Rain must not run down the middle of our robot's turret into the gears below. Design the seal between the turret table and the slip ring rotor that comes up through it.

Datum: the turret's axis at the table's flat top.
- The table's bore is 72 mm.
- The rotor's top is 64 mm round with two flats, 52 mm apart, facing ±y. Its shoulder stays 1 mm below the table's top.
- A cover plate, 114 mm in diameter, lies above and turns the rotor by those flats with 0.4 mm of play on each side.
- Four M4 screws at (±42, ±24) hold the plate down. It should end up 0.8 mm above the table.
- Under the plate, six counterbores for the gear's screws open into the table's top. They are 14 mm in diameter, evenly spaced on a 96 mm circle, the first on +x.

Rotor and table turn together, so the seal sees only that play and the 0.05 mm of end float in the rotor's bearing. It must not push the rotor off its own bearing. Outdoor use, 30 a year.

Nothing rubs here, so a flat ring of rubber does the work of a shaft seal. EPDM stands rain and sunlight. The ring is 1 mm thick and is squeezed to 0.8 mm under the plate, which seals plate and table all round.

Its outside matches the plate's 114 mm, which leaves it 2 mm of table to seal on outside the counterbores. The hole repeats the rotor's flatted shape but is 1.6 mm smaller, 62.4 mm round and 50.4 mm across the flats. The free edge therefore grips the rotor by 0.8 mm on every side. That edge spans the gap to the 72 mm bore unsupported, so it bends with the rotor's play and doesn't locate it.

The grip is twice the play. When the rotor has turned as far as the plate lets it, one end of each flat has drawn back 0.4 mm, which leaves 0.4 mm of grip there. With a hole only 0.8 mm smaller than the rotor, nothing would press there, and one cut slightly large would let rain past.

The ring has four 4.5 mm screw holes. A laser cuts it from sheet, so no die is needed for 30 a year.

The part in CadQuery (millimetres):

```python
"""Rotor gasket. Clamped under the rotor plate, its free edge grips the rotor and keeps rain out of the gears' well.

The origin is on the turret's axis, 30 mm above the table's top."""

import cadquery as cq

GASKET_T = 1  # flat rubber, free
CLEARANCE = {3: 3.4, 4: 4.5, 5: 5.5, 6: 6.6, 8: 9, 10: 11}
ROTOR_BOSS = (64, 52)
ROTOR_GRIP = 1.6  # the hole is so much under the rotor's size, twice the rotor's play in the plate
ROTOR_PLATE_D = 114
TABLE_TOP = -30
ROTOR_SCREWS = [(-42, -24), (-42, 24), (42, -24), (42, 24)]

table = cq.Workplane("XY", origin=(0, 0, TABLE_TOP))


def rotor_boss(play):
    d, flats = ROTOR_BOSS
    return (
        table.circle((d + play) / 2)
        .extrude(GASKET_T)
        .intersect(table.box(2 * d, flats + play, GASKET_T, centered=(True, True, False)))
    )


gasket = (
    table.circle(ROTOR_PLATE_D / 2)
    .pushPoints(ROTOR_SCREWS)
    .circle(CLEARANCE[4] / 2)
    .extrude(GASKET_T)
    .cut(rotor_boss(-ROTOR_GRIP))
)

result = gasket
```
